An operator's small tools lie on this swinging tray top. With zero at the middle of its underside, a 4 mm steel plate supports it from x = −131 to 29 mm and y = −100 to 50 mm, with y pointing away from the operator. Four 4 x 16 wood screws come up through the plate at x = −81 and 9, y = −80 and 30 mm. Two tool clips hang at x = −100 and 148, y = −119 mm, by the same kind of screw. A 16 mm high aluminium strip is bent round the front and both sides, and keeps things from rolling off. The tray takes 50 N anywhere. Output is 50 a year.

The strip should stand a little above the surface, so the board is 15 mm thick and leaves a 1 mm rim. Plywood is light on a swinging arm, is quiet under tools and takes wood screws directly.

It measures 356 x 268 mm. The farthest edge overhangs the plate by 149 mm; 50 N there gives 7.5 N·m, or 0.7 MPa across the full depth. The two front corners have a 28 mm radius, round which the strip can be bent in one piece. The back corners stay square, as the strip ends there.

Six pilot holes, 2.8 mm across, are 12 mm deep and leave 3 mm closed above, so no screw shows in the tray. A router cuts the outline and the holes from one program, with no tooling of its own. Paint seals the wood.

The model, in OpenSCAD:

```openscad
// Tray board.

$fn = 96;

TRAY_W = 356;
TRAY_D = 268;
TRAY_T = 15;
TRAY_R = 28;
TRAY_X = 106;
TRAY_Y = -125;
MOUNT_SCREWS = [for (x = [25, 115], y = [-205, -95]) [x, y]];
CLIPS = [[6, -244], [254, -244]];
eps = 0.01;

x = TRAY_W / 2;
y = TRAY_D / 2;

module outline() {
    hull() {
        for (side = [-1, 1])
            translate([side * (x - TRAY_R), TRAY_R - y])
                circle(r = TRAY_R);
        translate([-x, 0])
            square([TRAY_W, y]);
    }
}

// A blind hole, up from the underside.
module hole(d, at, depth) {
    translate([at[0], at[1], -eps])
        cylinder(d = d, h = depth + eps);
}

difference() {
    linear_extrude(height = TRAY_T)
        outline();
    for (p = concat(MOUNT_SCREWS, CLIPS))
        hole(2.8, [p[0] - TRAY_X, p[1] - TRAY_Y], 12);
}
```
